Top plate of a robot's welded stainless box, under a removable lid. Origin at the box centre, x rearward, y right, mm. One per robot, ten a year.

- Frame: outer edges at x = ±211, y = ±199. Top rails have inner edges at x = ±191, y = ±179.
- Front door, below: outer face in two facets swept back 16°, from x = −213 at the corners to a rounded nose at −264. Spills must drip outside it.
- Lid: 340 × 398, fixed at (±155, ±110). A push on the mast above pulls each fixing up with 85 N. A seal 8 wide lies on the deck, inside the fixings.
- A battery bar, 312 long across the box, goes in from above.
- Air grille at x = 184: slots within 12 × 172, M3 screws at y = ±95.
- Reset button at (−180, −115): 12 mm bush, 10.6 over side flats.

Spills decide the outline. It follows the door's two facets and nose, but 3 mm further out, so water drips clear of the door. The two front corners are rounded to 3 mm.

The plate is flat stainless 304, laser cut, and welds to the rails. Its thickness comes from the lid fixings. Each pulls 36 mm inside a rail, on a strip I take as 72 mm wide. At the rear the air opening takes 14 mm of it: 85 × 36 / 21.75 = 141 MPa at 1.5 mm. At 1 mm it would be 317 MPa, above the yield of 304.

The hatch is 280 × 330 mm with 20 mm corners. It passes the 312 mm bar and leaves a flat border for the seal, inside the fixings. The air opening is 14 × 176 mm, just larger than the grille's slots, and ends at the rear rail's edge. The button's hole has flats to stop it turning. The outline is broken by 0.2 mm, because hands meet it. So is the hatch's edge, on both faces: hands reach in past it to fit the battery bar, and a raw laser cut in 1.5 mm stainless can slice them.

The part in build123d (millimetres):

```python
"""Deck."""

import math
from build123d import *

EDGE_BREAK = 0.2  # ground on the edges of the outline and the hatch, as the plate isn't tumbled
BOX_L, BOX_W, WALL_T = 424, 400, 1
DECK_T = 1.5
PROW, NOSE_R = 16, 150  # the front: two facets at this angle, and a round nose
FRAME_X = BOX_L / 2 - WALL_T
FRAME_Y = BOX_W / 2 - WALL_T
APEX_X = -FRAME_X - FRAME_Y * math.tan(math.radians(PROW))
HATCH_L = 280
HATCH_W = 330
HATCH_R = 20
GRILLE_X = 184
GRILLE_SCREW_Y = 95
RESET_AT = (-180, -115)
DOOR_GAP = 1
EAVE = 3
RIB_Y = 185
LID_SCREWS = [(x, y) for x in (-155, 155) for y in (-110, 110)]
BUSH_D = 12
BUSH_FLATS = 10.6
CLINCH_HOLE = {3: 4.2, 4: 5.4, 5: 6.4, 6: 8.7}
STANDOFF_HOLE = {3: 4.2, 5: 7.1}
CUT = Mode.SUBTRACT


def corners(size, at=(0, 0)):
    """The corners of a rectangle; a pair of points if one side is 0."""
    return sorted({(at[0] + i * size[0] / 2, at[1] + j * size[1] / 2) for i in (-1, 1) for j in (-1, 1)})


def holes(d, points):
    """Round holes in the sketch that is open."""
    with Locations(*points):
        Circle(d / 2, mode=CUT)


def double_d(d, flats, play=0):
    """Section of a bush with two flats, which keep it from turning; with play, its hole."""
    with BuildSketch() as plan:
        Circle((d + play) / 2)
        Rectangle(flats + play, 2 * d, mode=Mode.INTERSECT)
    return plan.sketch


def switch_holes(points):
    with Locations(*points):
        add(double_d(BUSH_D, BUSH_FLATS, 0.3), mode=CUT)


def break_edges(panel):
    """Chamfers the outline of a flat piece, and its largest opening, on both faces."""
    faces = panel.faces().sort_by(Axis.Z)
    sides = (faces[0], faces[-1])
    wires = [face.outer_wire() for face in sides] + [max(face.inner_wires(), key=lambda wire: wire.length) for face in sides]
    chamfer([edge for wire in wires for edge in wire.edges()], EDGE_BREAK)


def prow_line(gap, half_width):
    """Left end, apex and right end of the prow, gap outside the facets that start at the frame's front corners."""
    apex = APEX_X - gap / math.cos(math.radians(PROW))
    ends = apex + half_width * math.tan(math.radians(PROW))
    return [(ends, -half_width), (apex, 0), (ends, half_width)]


def prow_plan(gap=0, half_width=FRAME_Y, back=FRAME_X):
    with BuildSketch() as plan:
        Polygon((back, -half_width), (back, half_width), *prow_line(gap, half_width)[::-1], align=None)
        fillet(plan.vertices().sort_by(Axis.X)[0], NOSE_R + gap)
    return plan.sketch


with BuildPart() as deck:
    with BuildSketch() as plan:
        add(prow_plan(DOOR_GAP + WALL_T + EAVE))
        fillet([v for v in plan.vertices() if v.X < 0 and abs(v.Y) > RIB_Y], EAVE)
        RectangleRounded(HATCH_L, HATCH_W, HATCH_R, mode=CUT)
        holes(STANDOFF_HOLE[5], LID_SCREWS)
        switch_holes([RESET_AT])
        holes(CLINCH_HOLE[3], corners((0, 2 * GRILLE_SCREW_Y), (GRILLE_X, 0)))
        with Locations((GRILLE_X, 0)):
            RectangleRounded(14, 176, 2, mode=CUT)
    extrude(amount=DECK_T)
    break_edges(deck)

result = deck.part
```
